The tray that catches cut doner meat is a plain box, 454 wide, 262 deep and 49 high outside, with 1 mm walls. It lies loose in the machine, with 2 mm of play to each side, and two ears on it bear on the crest of the machine's sloping front, 142 mm ahead of the tray's centre. It needs a border at the top to catch stray slices and to give two hands a hold.

From the tray's centre, a moving column cover passes 305 mm to the left, an open fat tray begins 134 mm behind, and the machine's front edge is 217 mm ahead. A hand may lean on the front with 100 N. Food, fat and nightly washing are the conditions; 300 a year.

The fat tray begins only 3 mm behind this one, and a border at the back would cover it, so the rim is a U round the front and sides. It is 556 mm wide; the cover passes 25 mm clear even with the tray slid over, room for a finger, and each side has 52 mm to hold. A rim 606 mm wide would give each side 77 mm, enough for a palm, but leave only 2 mm beside the passing cover. That is too little: the loose tray can slide that far, and the rim then touches the cover, while fingers round its left edge lie in the cover's way.

I cut it flat from 2 mm 304, with the front 35 mm deep. A 100 N lean on the front edge, by a hand 100 mm wide, is borne by about 135 mm of the sheet, which bends 0.1 mm, and by about 215 mm of the 1 mm wall under it, which gives 0.4 mm more. That makes about 0.5 mm, and it springs back: the wall sees some 100 MPa, and 304 yields at about 210. A rim of 1 mm sheet would itself bend eight times as much. The loose tray also stays down under that lean. Empty, it weighs 1.5 kg and the rim 0.7 kg, which hold it against tipping over the crest with about 2.6 Nm; 100 N on the front edge, 23 mm ahead of the crest, make 2.3 Nm. A 1 mm rim, half as heavy, would take 0.3 Nm from the 2.6 and leave next to nothing over. A front 67 mm deep would have its edge 55 mm ahead of the crest, and the lean's 5.5 Nm would tip the tray. The hands still have the sides to lift by. The opening lies flush with the inside of the walls, so no ledge holds food and the weld runs on the wall tops. The outer corners are rounded, 28 mm in front and 22 behind, and the cut edges are brushed for the hands.

The model, in CadQuery:

```python
"""Tray rim."""

import cadquery as cq

THIN = 1
STOUT = 2
EDGE_BREAK = 0.2  # brushed onto the open cut edges of sheets too large for the tumbler
TRAY_Y = 217
TRAY_W = 454
TRAY_D = 262
RIM_W, RIM_FRONT = 556, 52  # a finger's room beside the passing cover, and too short in front for a lean to tip the tray

w, d, inner_w, front = RIM_W / 2, TRAY_D / 2, TRAY_W / 2 - THIN, RIM_FRONT - TRAY_Y

result = (
    cq.Workplane("XY")
    .polyline([
        (-w, front), (w, front), (w, d), (inner_w, d),
        (inner_w, THIN - d), (-inner_w, THIN - d), (-inner_w, d), (-w, d),
    ])
    .close()
    .extrude(STOUT)
    .edges("|Z and >Y and (<X or >X)").fillet(22)
    .edges("|Z and <Y").fillet(28)
    .faces("|Z").edges().chamfer(EDGE_BREAK)
)
```
